A cam presses a roller on the end of a hydraulic plunger in an orthosis knee. This part carries the roller. Datum: the roller's axis.
- Roller: 14 mm diameter, 8 wide, on a 6 mm pin 11.7 long.
- Plunger rod: 8.94 mm diameter. Its end face lies 11 below the datum, with a 5 mm bore, 6.5 deep.
- Thrust along the plunger: 4.3 kN at each step, 11.3 kN at most. The slanted cam adds a side force, always to the rear, of 1.6 kN in walking and up to 6.1 kN if the knee is loaded when deeply bent.
- That side force must go into two fixed bronze strips, one near each end of the roller, whose faces lie 4 mm behind the datum. It must not reach the rod. Stroke is 18.7 mm.
- Room along the roller's axis: 12 mm.
- Greased; sweat gets in. 300 a year.

The roller takes 8 of the 12 mm, so the cheeks have to be thin and hard. The fork is milled from 420 stainless and hardened. It is 11.8 mm across with an 8.1 mm slot, which leaves two cheeks of 1.85. Thrust and side force together are 12.8 kN at most. The pin reaches 1.8 mm into each cheek, so it bears on them with 12,800 / (2 x 1.8 x 6) = 590 MPa, and with about 210 in walking.

The cheeks double as a crosshead. Their backs are straight and ground, 4 mm behind the axis, and slide on the bronze strips, so the side force leaves here and the rod is spared. The front needs no guide, since the force never turns that way, and its top is simply rounded to 4 mm.

The slot's floor lies 7.3 below the axis, 0.3 clear of the roller, and leaves a 3.7 mm base on the rod's end. A 5.02 mm stud, 5 long, is pressed into the rod. It only locates, as the thrust goes through the flat base.

CAD program (FreeCAD, mm):

```python
"""Roller fork. Drawn about the roller's axis, with Z up the plunger; the straight backs of its cheeks, toward +X, slide on the bronze strips. stock is the allowance on them for grinding; at 0 the fork is drawn finished."""

import math
import FreeCAD as App
import Part
from FreeCAD import Vector

PRESS = 0.02
DISC_T = 8
ROLLER_W = DISC_T
ROLLER_PIN = 6
FORK_W, FORK_T, FORK_SLOT, FORK_CROTCH, FORK_FOOT = 8, 11.8, ROLLER_W + 0.1, 7.3, 11
STUD_D = 5
STUD_L = 5

stock = 0.0

stud, half, back = (STUD_D + PRESS) / 2, FORK_W / 2, FORK_W / 2 + stock

side = FORK_T / 2
start, end = Vector(-half, side, 0), Vector(0, side, half)
middle = Vector(-half * math.sqrt(0.5), side, half * math.sqrt(0.5))
outline = Part.makePolygon([
    start,
    Vector(-half, side, -FORK_FOOT),
    Vector(back, side, -FORK_FOOT),
    Vector(back, side, half),
    end,
])
cheek = Part.Face(Part.Wire(outline.Edges + [Part.Arc(end, middle, start).toShape()]))
fork = cheek.extrude(Vector(0, -FORK_T, 0))
corner = [e for e in fork.Edges if e.CenterOfMass.distanceToPoint(Vector(back, 0, half)) < 0.01]
fork = fork.makeFillet(1.5, corner)

slot = Part.makeBox(2 * FORK_W, FORK_SLOT, 20, Vector(-FORK_W, -FORK_SLOT / 2, -FORK_CROTCH))
slot = slot.makeFillet(0.2, [e for e in slot.Edges if e.BoundBox.XLength > FORK_W])
fork = fork.cut(slot)

shank = Part.makeCylinder(stud, STUD_L - 0.3, Vector(0, 0, -FORK_FOOT - STUD_L + 0.3))
tip = Part.makeCone(stud - 0.3, stud, 0.3, Vector(0, 0, -FORK_FOOT - STUD_L))
fork = fork.multiFuse([shank, tip]).removeSplitter()

pin_hole = Part.makeCylinder((ROLLER_PIN - PRESS / 2) / 2, 2 * FORK_T, Vector(0, -FORK_T, 0), Vector(0, 1, 0))
fork = fork.cut(pin_hole)

result = fork
Part.show(result)
```
